- Fixed cover round the drive column under a turning vial carousel. It keeps fingers off belt and spindle.
- Datum: the carousel's axis at bench level.
- Held on the bearing housing's end, Ø42 at z 130, with three tapped M3 holes on R17.5 at 60°, 180° and 300°. A Ø15 spindle comes out of it.
- A hub turns above: boss Ø26 from z 137, disc Ø90 from z 146 to 151. Its set screw, at z 141.5, is reached with a 2 mm key from 30°.
- The turning pan begins at z 151.
- Inside: a plate Ø97.6 at z 67 to 70, with a 50 wide arm toward 120°; the base below it is 54 wide there, from z 15.
- The arm runs into a fascia with a convex face, R257 about (-93, 311.5).
- Yearly number: 600.

The cover is a round column with a low tunnel for the drive's arm. I mould it in PC-ABS, since a deep shell with a cup in its top would take several pieces in sheet metal.

The column is 106 mm across at the foot and tapers by 0.6° a side. Inside, that still leaves about 0.6 mm round the drive plate. A 3 mm floor rests on the bearing housing and takes the three screws; the spindle passes through a 20 mm hole.

Above the floor, a cup that widens from 98.4 to 99 mm surrounds the hub with at least 4.4 mm of air. Its rim ends at z 149, 2 mm under the pan. The wall is 3 mm, but only 2 to 2.5 mm round the cup, where nothing loads it.

The tunnel is 72 mm wide with its roof at z 80, and its end follows the fascia with a gap of 0.5 mm at the foot and 1.2 mm at the roof. A 5 mm hole for the key lies across the mould's pull, so it is drilled.

The model, in CadQuery:

```python
"""Pedestal. Its origin is on the carousel's axis at the column's foot, 10 above the bench."""

import math
import cadquery as cq

CLEAR = {3: 3.4, 4: 4.5, 5: 5.5, 6: 6.6}  # ISO 273 medium


def slope(angle):
    return math.tan(math.radians(angle))


LEFT = -196
WALL, INNER_R, DRAFT, RIM_DRAFT = 3, 1, 1, 0.6  # mouldings
SEAM = 0.5  # between neighbouring covers
TOWER_W = 206
TOWER_X = LEFT + TOWER_W / 2
SEAM_Y = 121
DOOR_DEEP = 66.5
BOW_R = 257
RECESS_Z = 149
HUB_Z = 137
HUB_SET_Z = 4.5
HUB_SET_ANGLE = 30
PEDESTAL_D, PEDESTAL_Z, TUNNEL_W, TUNNEL_TOP = 106, 10, 72, 80
HOUSING_L = 60
CAROUSEL_PLATE_Z = 70
CAROUSEL_BELT_ANGLE = 120


def cone(d0, d1, z0, z1, at=(0, 0)):
    return cq.Workplane(obj=cq.Solid.makeCone(d0 / 2, d1 / 2, z1 - z0, pnt=cq.Vector(*at, z0)))


PEDESTAL_FLOOR, PEDESTAL_TOP, CUP_D = CAROUSEL_PLATE_Z + HOUSING_L + WALL, RECESS_Z, 98.4  # the hub turns in a cup in its top
KEY_HOLE_D = 5


def pedestal_body(inset=0):
    """A round column, with a low tunnel for the belt toward the fascia."""
    high, half = (PEDESTAL_FLOOR - inset if inset else PEDESTAL_TOP) - PEDESTAL_Z, TUNNEL_W / 2 - inset
    roof = TUNNEL_TOP - PEDESTAL_Z - inset
    tunnel = (
        cq.Workplane("YZ")
        .polyline([(-half, 0), (half, 0), (half - roof * slope(DRAFT), roof), (roof * slope(DRAFT) - half, roof)])
        .close()
        .extrude(100)
        .rotate((0, 0, 0), (0, 0, 1), CAROUSEL_BELT_ANGLE)
    )
    bow_d = 2 * (BOW_R + SEAM - inset)
    bow = cone(bow_d, bow_d + 2 * 100 * slope(RIM_DRAFT), 0, 100, at=(TOWER_X, SEAM_Y - DOOR_DEEP + BOW_R))
    column_d = PEDESTAL_D - 2 * inset
    column = cone(column_d, column_d - 2 * high * slope(RIM_DRAFT), 0, high).faces(">Z").edges().fillet(INNER_R)
    body = tunnel.cut(bow).union(column)
    if not inset:
        cup = cone(CUP_D, CUP_D + 0.6, PEDESTAL_FLOOR - PEDESTAL_Z, high).faces("<Z").edges().fillet(INNER_R)
        body = body.cut(cup)
    return body


def pedestal_moulding():
    above_floor = cq.Workplane("XY", origin=(0, 0, PEDESTAL_FLOOR - PEDESTAL_Z + 1))
    return (
        pedestal_body()
        .cut(pedestal_body(WALL))
        .cut(above_floor.circle(20 / 2).extrude(-11))
        .cut(above_floor.polarArray(17.5, 60, 360, 3).circle(CLEAR[3] / 2).extrude(-11))
    )


# for the hub's set screw
key_hole = (
    cq.Workplane("YZ", origin=(PEDESTAL_D / 2 + 1, 0, HUB_Z + HUB_SET_Z - PEDESTAL_Z))
    .circle(KEY_HOLE_D / 2)
    .extrude(-11)
    .rotate((0, 0, 0), (0, 0, 1), HUB_SET_ANGLE)
)

result = pedestal_moulding().cut(key_hole)
```
